Guide the free end of a 10 mm ball screw that turns at up to 2,500 rpm, 10,000 pieces a year. The screw's 6 mm journal enters a housing bore of 10 mm diameter and 7 mm depth and ends 6 mm inside it; the screw's shoulder stands 1.6 mm outside the housing's face. The ball nut and the far bearings hold the screw, so only about 1 N of its weight comes here. Two stop lugs stand on the housing's face with their inner sides 12.3 mm from the axis to left and right, from 5.8 mm below the axis to 1.2 mm above it, and the bearing must neither turn nor creep out.

About 1 N at 2,500 rpm is light duty, so a moulded acetal bush does it without a rolling bearing or a grease point.

A press fit would close the bore by an uncertain amount. The bush is therefore a slip fit, 9.88 mm in the 10 mm seat, and its bore stays at 6.2 mm. Together that allows the journal 0.16 mm each way, which also keeps the bush from fighting the nut over the screw's position.

A slip fit needs something against turning. A flat bar, moulded in one with the flange, reaches across to both lugs just below the axis, with 0.3 mm of play at each end.

The flange is 13 mm across and 1 mm thick. The screw's shoulder stands 0.6 mm in front of it and keeps the bush in its seat. The sleeve goes 6 mm deep, as far as the journal, with a chamfer to lead it in.

The part in build123d (millimetres):

```python
"""Slide bearing. A slip fit, so that its bore keeps its size; the bar keeps it from turning.

z = 0 is the housing's face, +z points out of the housing and +y points down.
"""

from build123d import *

JOURNAL_D = 6
LUG_X = (12.3, 17.4)  # end stops
BUSH = (10, 6)  # seat and length of the slide bearing
BUSH_FLANGE = (13, 1)
BUSH_KEY = (0, 4.5)  # a bar below the axis, between the lugs


def outline(corners):
    """A polygon of corners (u, v) or (u, v, radius)."""
    with BuildSketch() as shape:
        with BuildLine():
            Polyline([c[:2] for c in corners], close=True)
        make_face()
        for u, v, radius in (c for c in corners if len(c) == 3):
            fillet(shape.vertices().sort_by_distance((u, v, 0))[0], radius)
    face = shape.face()
    return face if face.normal_at().Z > 0 else -face


def window(u0, u1, v0, v1, radius=0):
    return outline([(u, v, radius) if radius else (u, v) for u, v in ((u0, v0), (u1, v0), (u1, v1), (u0, v1))])


def turned(profile):
    """A solid round z from corners (radius, z)."""
    with BuildPart() as piece:
        with BuildSketch(Plane.XZ):
            add(outline(profile))
        revolve(axis=Axis.Z)
    return piece.part


bore, seat, flange = JOURNAL_D / 2 + 0.1, BUSH[0] / 2 - 0.06, BUSH_FLANGE[0] / 2
with BuildPart() as bush:
    with BuildSketch():
        add(window(0.3 - LUG_X[0], LUG_X[0] - 0.3, *BUSH_KEY, 0.5))
        Circle(seat, mode=Mode.SUBTRACT)
    extrude(amount=BUSH_FLANGE[1])
    add(turned([(bore, -BUSH[1]), (seat - 0.4, -BUSH[1]), (seat, 0.6 - BUSH[1]), (seat, 0), (flange, 0), (flange, BUSH_FLANGE[1]), (bore + 0.4, BUSH_FLANGE[1]), (bore, BUSH_FLANGE[1] - 0.4)]))

result = bush.part
```
